On the shaft of a small servo motor sits the first pinion, turning at up to 16,500 rpm and passing on 0.0022 N·m at stall. The shaft is 1.5 mm, at smallest 1.49 mm, and ends 4.2 mm above the motor's face; a bearing boss takes up the first 1.6 mm. The mating nylon wheel has 51 teeth, module 0.3, 20°, shifted in by 0.42 module, on an axis 9 mm away and 2.5 to 3.4 mm above the face. The ratio is 9:51. Motor and pinion are pushed together through a 4.42 mm bore when the servo is assembled. It must hold on the shaft from -20 to 60 °C without a key or glue, and 200,000 are needed each year.

A press fit on a 1.5 mm shaft has to last through heat, and the ring under the teeth is thin. Brass C360 holds that fit where a plastic bore would creep, and it cuts freely: turned and drilled from rod, reamed, then hobbed on the bore so that teeth and shaft run true.

The bore is 1.48 mm H6, so at most 1.486 mm. Even a 1.49 mm shaft keeps 0.004 mm of interference. Shifting the nine teeth outward by 0.42 module raises the root diameter to 2.2 mm and leaves 0.36 mm of wall; unshifted it would be about 0.24 mm.

The tips reach 3.55 mm, which passes the 4.42 mm bore. The pinion is 2.2 mm long, from 2.0 mm above the motor's face to the shaft end, so it clears the boss by 0.4 mm and overlaps the wheel on both sides. A 0.15 mm chamfer starts it on the shaft.

The part in CadQuery (millimetres):

```python
"""Motor pinion. Its lower end lies on z = 0, which is 2.0 mm above the motor's face."""

import math
import cadquery as cq

MODULE, PRESSURE_ANGLE, PINION_TEETH, SHIFT, PINION_THINNING = 0.3, 20, 9, 0.42, 0
SHAFT_D = 1.5
PINION_L, PINION_BORE_D, PINION_CHAMFER = 2.2, SHAFT_D - 0.02, 0.15
PINION_D = MODULE * (PINION_TEETH + 2 + 2 * SHIFT)


def polar(radius, angle):
    return radius * math.cos(angle), radius * math.sin(angle)


def tooth_outline(module, pressure_angle, teeth, shift, thinning, z, turn):
    """Involute spur teeth with round roots at height z; the first tooth is turned by `turn` pitches from +x."""
    alpha, pitch = math.radians(pressure_angle), 2 * math.pi / teeth
    base = module * teeth / 2 * math.cos(alpha)
    tip, root = module * (teeth / 2 + 1 + shift), module * (teeth / 2 - 1.25 + shift)
    start = max(base, root + 0.3 * module)
    middle = (start + tip) / 2

    def half_angle(radius):
        angle = math.acos(base / radius)
        return (math.pi / 2 + 2 * shift * math.tan(alpha) - thinning) / teeth + math.tan(alpha) - alpha - math.tan(angle) + angle

    outline = cq.Workplane("XY", origin=(0, 0, z)).moveTo(*polar(start, turn * pitch - half_angle(start)))
    for k in range(teeth):
        axis = (k + turn) * pitch
        outline = (
            outline
            .threePointArc(polar(middle, axis - half_angle(middle)), polar(tip, axis - half_angle(tip)))
            .threePointArc(polar(tip, axis), polar(tip, axis + half_angle(tip)))
            .threePointArc(polar(middle, axis + half_angle(middle)), polar(start, axis + half_angle(start)))
            .threePointArc(polar(root, axis + pitch / 2), polar(start, axis + pitch - half_angle(start)))
        )
    return outline.close()


def pinion_outline(z, toward=180):
    """With a gap toward its wheel."""
    return tooth_outline(MODULE, PRESSURE_ANGLE, PINION_TEETH, SHIFT, PINION_THINNING, z, (toward * PINION_TEETH / 360 + 0.5) % 1)


pinion = (
    cq.Workplane("XY")
    .circle(PINION_D / 2)
    .circle(PINION_BORE_D / 2)
    .extrude(PINION_L)
    .faces("<Z")
    .edges()
    .chamfer(PINION_CHAMFER)
    .intersect(pinion_outline(0).extrude(PINION_L))
)

result = pinion
```
